When the hoe is taken off the robot, its rear end needs a leg to stand on, one a machine, 20 a year. The leg folds forward under the hoe for work.

Datum is the pivot, an M12 bolt through two plates 33.75 mm apart.
- A 12 mm lock pin passes the same plates 90 mm ahead of the pivot and holds the leg folded.
- A fixed round stop, 15.9 mm in diameter, lies across the gap 34 mm ahead of the pivot and 23.8 mm above it. It must limit the leg folded level and again after 110° of swing, past upright.
- Parked, the pivot is 472 mm above the ground, and the leg leans 16° with its foot to the rear.
- A 4.8 mm foot plate will be welded on and must lie flat.

It carries 1.5 kN.

A single straight tube can do all of this. S355 box of 31.75 mm square with a 3.2 mm wall leaves 1 mm each side between the plates.

Folded, its upper face lies 15.9 mm above the pivot and touches the stop. Swung down, the part behind the pivot comes up against the same stop 34 mm out. I make this heel 48 mm long, so the contact is well on the tube. Since the foot stands behind the pivot, the load presses the heel onto the stop, and under that load alone the leg can't fold. Without a pin, a push to the rear can still fold it, as when the robot backs against the parked hoe: with the load on the rear edge of the 60 mm foot plate, 134 + 30 = 164 mm behind the pivot, 1,500 × 164 / 472 = 521 N of grip at the foot is enough, a friction of 0.35, which concrete can give. So the heel has a 13 mm cross hole, 30 mm behind the pivot, through which the lock pin holds the leg down as well. The pin's play in it leaves the load to the stop. At a friction of 0.6 the push is 900 N, and the pin takes (900 × 472 − 1,500 × 164) / 30 = 5,960 N, which is 78 MPa on the tube's two walls. I ask the designer of the plates for a 12.2 mm hole in each to match, 10.3 mm ahead of the pivot and 28.2 mm above it; without these the pin can't go in.

From pivot to foot it is 486 mm: 486 × cos 16° = 467 mm, plus the foot plate. That end is sawn at 16°, so the plate lies flat.

Across the leg the load is 1,500 × sin 16° = 413 N, or 201 Nm at the pivot and 69 MPa. The three cross holes lie at mid-height, where bending hardly matters.

The part in FreeCAD (millimetres):

```python
"""Rear stand. x runs from its pivot to its foot; z points down when it is folded, and to the rear when it is down. It swings down and back past upright, to stand well behind the hoe's weight, which keeps its heel on the stop."""

import math
import FreeCAD as App
import Part
from FreeCAD import Vector

BOX32 = (31.75, 31.75, 3.2)
HOLE12 = 12.2
REAR_STAND_L = 486
REAR_HEEL = 48
REAR_LOCK = 90
HEEL_LOCK = (30, 13)  # the lock pin's hole when the leg is down: its distance behind the pivot, and its diameter
REAR_MITRE = 16


def drill(shape, d, depth, way, *mouths):
    """Holes of the open part that start at mouths and run depth along way."""
    for mouth in mouths:
        shape = shape.cut(Part.makeCylinder(d / 2, depth, Vector(*mouth), Vector(*way)))
    return shape


def rounded_bar(x, length, w, h, radius):
    """A bar along x, centred on the x axis, with rounded long edges."""
    bar = Part.makeBox(length, w, h, Vector(x, -w / 2, -h / 2))
    return bar.makeFillet(radius, [e for e in bar.Edges if e.BoundBox.XLength > length / 2])


def tube(section, start, end, lean=(0, 0)):
    """A box tube along x; lean tilts the two saw cuts, in degrees toward +x at the top."""
    w, h, wall = section
    length = end - start + 2 * h
    outer = rounded_bar(start - h, length, w, h, 1.5 * wall)
    inner = rounded_bar(start - h, length, w - 2 * wall, h - 2 * wall, 0.5 * wall)
    a, b = [h * math.tan(math.radians(angle)) for angle in lean]
    side = Part.makePolygon([
        Vector(start - a, -w, -h),
        Vector(end - b, -w, -h),
        Vector(end + b, -w, h),
        Vector(start + a, -w, h),
        Vector(start - a, -w, -h),
    ])
    return outer.cut(inner).common(Part.Face(side).extrude(Vector(0, 2 * w, 0)))


part = tube(BOX32, -REAR_HEEL, REAR_STAND_L, (0, REAR_MITRE))
part = drill(part, HOLE12, BOX32[0], (0, 1, 0), *[(x, -BOX32[0] / 2, 0) for x in (0, REAR_LOCK)])
part = drill(part, HEEL_LOCK[1], BOX32[0], (0, 1, 0), (-HEEL_LOCK[0], -BOX32[0] / 2, 0))  # with play, so that the stop takes the load

result = part
Part.show(result)
```
